Please design the piece that fixes a small worm gearmotor inside a plastic housing, in an indoor appliance made 100,000 times a year.

The motor's shaft axis is the datum, with x to the right and z up. The gearbox has four M3 threads at (±14, 12) and (±14, −28), and a round pilot 13.8 mm across that stands 1.5 mm proud of its face. The motor's screws are 6 mm long. The housing offers four bosses, all level, for 3.5 mm screws at (±52, 6) and (±32, −42). Between the bosses, the housing's wall lies 2.2 mm in front of their faces, so nothing may stand out further than that on this side, screw heads included.

The motor turns at 5 rpm and is limited to 5.6 N m. Its pinion, of 26 mm pitch radius, drives a gear straight above it, and therefore pushes sideways with up to 215 N, about 13 mm in front of the bosses. As the teeth have a pressure angle of 20°, the gear also presses the pinion down with up to 78 N.

The gearbox's screws sit close together and the housing's bosses far apart, so something stiff has to spread the load. A flat steel plate does it in 1.52 mm; it lies on the bosses' faces, and only the motor screws' heads, 1.65 mm high, use the room in front. Galvanised DX51D needs no paint indoors, though its cut edges stay bare.

The four housing screws centre 18 mm below the shaft, so torque and sideways push turn the plate about that centre with 5.6 + 215 × 0.018 = 9.5 N m. The squares of the screws' distances from it add up to 0.00976 m², and each upper screw, 57.3 mm away, takes 9.5 × 0.0573 / 0.00976 = 56 N. The sideways push itself adds 215 / 4 = 54 N, and the downward one 78 / 4 = 20 N; as the three act at angles, they come to about 105 N on the upper screw at the side that the torque turns down.

A 14 mm bore centres the pilot, which ends just inside the plate's thickness. The M3 screws keep about 4.5 mm of thread in the gearbox. The outline is 120 × 70 mm and tapers towards the lower pair of holes, with at least 6 mm of metal beside each boss screw and 5 mm corner radii. With no bends, one stroke of a compound die cuts holes and outline together, so the pattern stays true to the bore.

The part in CadQuery (millimetres):

```python
"""Motor plate, drawn flat about the shaft's axis: Y here is the brief's z, up.

The gearbox lies against the face at Z = 0; the other face lies on the housing's bosses.
"""

import cadquery as cq

CLEAR = 3.9
SHEET = 1.52
MOTOR_CLEAR = 3.4
MOTOR_HOLES = [(x, z) for x in (-14, 14) for z in (12, -28)]  # 28 x 40 pattern of a 4058 worm gearbox
PLATE_HOLES = [(-52, 6), (52, 6), (-32, -42), (32, -42)]
PLATE_OUTLINE, PLATE_CORNER, PLATE_BORE = [(-60, 20), (-60, -2), (-38, -50), (38, -50), (60, -2), (60, 20)], 5, 14

plate = cq.Workplane("XY").polyline(PLATE_OUTLINE).close().extrude(SHEET).edges("|Z").fillet(PLATE_CORNER)

holes = (
    cq.Workplane("XY")
    .circle(PLATE_BORE / 2)
    .pushPoints(MOTOR_HOLES)
    .circle(MOTOR_CLEAR / 2)
    .pushPoints(PLATE_HOLES)
    .circle(CLEAR / 2)
    .extrude(SHEET)
)

result = plate.cut(holes)
```
